- Shares a pull between the middle finger and the index of a prosthetic hand, and gives the index all of it in a pinch.
- Datum: the bar's pivot, a 4.45 mm bush on a yoke that pushes it forward.
- A 2.5 mm pin takes the push to each finger, 10.25 mm either side of the pivot. Each sits in a fork with a 3.4 mm slot.
- The yoke carries a 3 mm upright stop pin, 8 mm behind the pivot.
- The yoke swivels too, to share the pull with the two outer fingers, and meets its own stop at 10° either way. In a pinch it lies on that stop.
- The index must be free to run ahead until the bar has tilted 25° on the yoke.
- The other way, with the index held by the thumb, the outer fingers reach their own end stops once the bar gives way by about 7°. They would then take part of the pull.
- Load: up to 190 N at either end.
- 30 a year.

The bar balances two fingers until its stop ends the balancing. An arc slot 3.3 mm wide runs round the stop pin at a radius of 8 mm. Its ends allow 25° one way and 5° the other. At 5°, with the yoke on its own stop as well, the outer fingers are still free, so the bar and yoke act as a solid arm and the index gets everything.

On that stop, 190 N at the index's end makes 190 × 10.25 / 8 = 243 N on the pin. On 3 by 3 mm that is 27 MPa, which is close to what a printed plastic bar could bear, and trivial for 6061.

So it is cut from 3 mm sheet, which leaves 0.2 mm of play on each side in the forks. The heel keeps 2.4 mm of metal outside the slot and 4.1 mm between slot and pivot bore. The three pivots are drilled and reamed in a jig, at 4.5 and 2.55 mm. Anodising protects it.

The model, in CadQuery:

```python
"""Pinch bar. The inner bar, between middle finger and index."""

from math import acos, atan2, cos, degrees, radians, sin
import cadquery as cq

PLAY = 0.3  # of a pin or barrel across its printed or laser-cut slot
LEAD_IN = 0.3  # at the mouth of each pivot hole
PIN_RUN = 2.55
STOUT_D = 3
FLANGED_SEAT = 4.5
FINGER_PITCH = 20.5
BAR_SWING = 25
INDEX_LAG = 5  # the inner bar's swing against a held index: with that and the yoke on their stops, the index gets the whole pull
BAR_T = 3
BAR_HUB_R = 4.8
BAR_END_R = 3.6
BAR_STOP = 8


def polar(radius, angle):
    return cq.Vector(radius * cos(radians(angle)), radius * sin(radians(angle)))


def xy(vector):
    return vector.x, vector.y


def bearing(vector):
    return degrees(atan2(vector.y, vector.x))


def belt(*wheels):
    """The outline of a belt led anticlockwise round wheels (x, y, radius); a negative radius is a hollow."""
    centres, radii = [cq.Vector(*w[:2]) for w in wheels], [w[2] for w in wheels]
    spans = [b - a for a, b in zip(centres, centres[1:] + centres[:1])]
    normals = [bearing(span) - degrees(acos((a - b) / span.Length)) for span, a, b in zip(spans, radii, radii[1:] + radii[:1])]
    outline = cq.Workplane("XY").moveTo(*xy(centres[0] + polar(radii[0], normals[-1])))
    for k, (centre, radius) in enumerate(zip(centres, radii)):
        start, following = normals[k - 1], (k + 1) % len(wheels)
        sweep = (normals[k] - start) % 360 - (360 if radius < 0 else 0)
        middle, end = [xy(centre + polar(radius, start + sweep * part)) for part in (0.5, 1)]
        outline = outline.threePointArc(middle, end).lineTo(*xy(centres[following] + polar(radii[following], normals[k])))
    return outline.close()


def stop_slot(radius, swings, pin):
    """The arc, behind the pivot, whose ends meet a stop pin after these swings, anticlockwise and clockwise."""
    play = degrees(PLAY / 2 / radius)
    start, end = 180 - swings[0] + play, 180 + swings[1] - play
    middle, half = (start + end) / 2, (pin + PLAY) / 2
    return (
        cq.Workplane("XY")
        .moveTo(*xy(polar(radius + half, start)))
        .threePointArc(xy(polar(radius + half, middle)), xy(polar(radius + half, end)))
        .threePointArc(xy(polar(radius, end) + polar(half, end + 90)), xy(polar(radius - half, end)))
        .threePointArc(xy(polar(radius - half, middle)), xy(polar(radius - half, start)))
        .threePointArc(xy(polar(radius, start) + polar(half, start - 90)), xy(polar(radius + half, start)))
        .close()
    )


# Its heel, behind the pivot, carries the stop's slot.
heel = [(*xy(polar(BAR_STOP, 180 + side * BAR_SWING)), BAR_HUB_R) for side in (-1, 1)]

bar = (
    belt((0, -FINGER_PITCH / 2, BAR_END_R), (0, 0, BAR_HUB_R), (0, FINGER_PITCH / 2, BAR_END_R), *heel)
    .extrude(BAR_T / 2, both=True)
    .cut(stop_slot(BAR_STOP, (INDEX_LAG, BAR_SWING), STOUT_D).extrude(BAR_T, both=True))
)
bar = (
    bar.faces(">Z")
    .workplane(origin=(0, 0, 0))
    .hole(FLANGED_SEAT)
    .faces(">Z")
    .workplane(origin=(0, 0, 0))
    .pushPoints([(0, -FINGER_PITCH / 2), (0, FINGER_PITCH / 2)])
    .hole(PIN_RUN)
)

# The rims of the pivot holes
bar = bar.edges("%CIRCLE").filter(lambda edge: edge.IsClosed()).chamfer(LEAD_IN)

result = bar
```
